This rod pulls a robot's balancing springs together as the arm leans out. Distances count forward from the shoulder where the piston ends; behind it, the piston has an M42 × 2 thread, 66 mm long. Two plain bushes of 50 mm bore guide the rod from 443 to 483 mm and from 518 to 558 mm. At the front, a rod end with a Ø52 shank butts at 573 mm; its M33 × 2 thread is 42 mm deep. From this position the rod moves 222 mm forward and 6 mm back, and it pulls with 20 to 35 kN. Its front part is exposed to dust and damp. Sixty rods a year are required.

The rod works in tension, so it can't buckle. What matters is a smooth, rust-free surface in the bushes. I take bright 42CrMo4 bar, turn and thread both ends, then grind it and hard-chrome it by 12 µm with the threads masked.

The running part is Ø49.92, for 0.08 mm of play, and 573 mm long. With the rod fully back, it still reaches 9 mm past the front bush; fully forward, its rear shoulder stays 221 mm short of the rear one. No thread ever enters a bush.

Both ends are smaller than the running part, which gives square shoulders for piston and rod end to be tightened against. Each thread ends in a 6 mm wide relief groove, so that these seat fully. The grooves are the weakest sections: Ø30 at the front gives 35,000 / 707 = 50 MPa, and Ø39 at the rear 29 MPa. The front thread stands 40 mm out, 2 mm less than the rod end's depth.

The part in build123d (millimetres):

```python
"""Piston rod. z points forward; the shoulder where the piston ends, from which distances count, lies at z = -228."""

import math
from typing import NamedTuple
from build123d import *

CLEAR = {3: 3.4, 4: 4.5, 5: 5.5, 6: 6.6, 8: 9, 10: 11, 12: 13.5, 16: 17.5, 20: 22}
UP = Plane.XY


class Shape(NamedTuple):
    """A turned shape about z: steps (diameter, from, to) outside and inside, and grooves of the same form."""
    outside: list
    inside: list = []
    grooves: list = []
    edge: float = 0.5
    recesses: list = []  # grooves in the bore


def spun(points):
    """The solid that an outline of (radius, z) makes about z."""
    return Solid.revolve(Face(Wire.make_polygon([(r, 0, z) for r, z in points])), 360, Axis.Z)


def contour(steps, edge, sign):
    """The (radius, z) corners of turned steps, with a chamfer on each edge that stands out. sign: 1 outside, -1 inside. A cone has two diameters."""
    ends = [(d if isinstance(d, tuple) else (d, d)) for d, _, _ in steps]
    points = []
    for k, ((d0, d1), (_, z0, z1)) in enumerate(zip(ends, steps)):
        broken = sign > 0 or d0 > CLEAR[16]  # a screw's hole keeps its sharp seat
        before = broken * sign * (d0 - ends[k - 1][1]) / 2 if k else edge
        after = broken * sign * (d1 - ends[k + 1][0]) / 2 if k + 1 < len(steps) else edge
        points += [(d0 / 2 - sign * edge, z0), (d0 / 2, z0 + edge)] if edge and before >= edge and d0 == d1 > 0 else [(d0 / 2, z0)]
        points += [(d1 / 2, z1 - edge), (d1 / 2 - sign * edge, z1)] if edge and after >= edge and d0 == d1 > 0 else [(d1 / 2, z1)]
    return [p for k, p in enumerate(points) if not k or math.dist(p, points[k - 1]) > 1e-6]


def rod(frame, d, z0, z1, place=(0, 0)):
    """A plain cylinder along a frame's axis."""
    return frame.location * Pos(*place, min(z0, z1)) * Solid.make_cylinder(d / 2, abs(z1 - z0))


CAN_BUSH = (50, 55, 40)
PISTON_BACK, PISTON_FRONT, PISTON_THREAD = -294, -228, (42, 2)
ROD_SHOULDER, ROD_THREAD = 345, (33, 2, 40)
PISTON_ROD = Shape([(PISTON_THREAD[0], PISTON_BACK, PISTON_FRONT), (CAN_BUSH[0] - 0.08, PISTON_FRONT, ROD_SHOULDER), (ROD_THREAD[0], ROD_SHOULDER, ROD_SHOULDER + ROD_THREAD[2])],
                   grooves=[(39, PISTON_FRONT - 6, PISTON_FRONT), (30, ROD_SHOULDER, ROD_SHOULDER + 6)], edge=1.5)
shape = PISTON_ROD

z0, z1 = shape.outside[0][1], shape.outside[-1][2]
with BuildPart() as part:
    with BuildSketch(Plane.XZ):
        Polygon((0, z0), *contour(shape.outside, shape.edge, 1), (0, z1), align=None)
    revolve(axis=Axis.Z)
    if shape.inside:
        bore = contour(shape.inside, shape.edge, -1)
        if shape.inside[0][1] > z0:  # a blind end is square
            bore[:2] = [(bore[1][0], bore[0][1])]
        if shape.inside[-1][2] < z1:
            bore[-2:] = [(bore[-2][0], bore[-1][1])]
        add(spun([(0, bore[0][1]), *bore, (0, bore[-1][1])]), mode=Mode.SUBTRACT)
    for d, a, b in shape.grooves:
        add(spun([(d / 2, a), (d, a), (d, b), (d / 2, b)]), mode=Mode.SUBTRACT)
    for d, a, b in shape.recesses:
        add(rod(UP, d, a, b), mode=Mode.SUBTRACT)

result = part.part
```
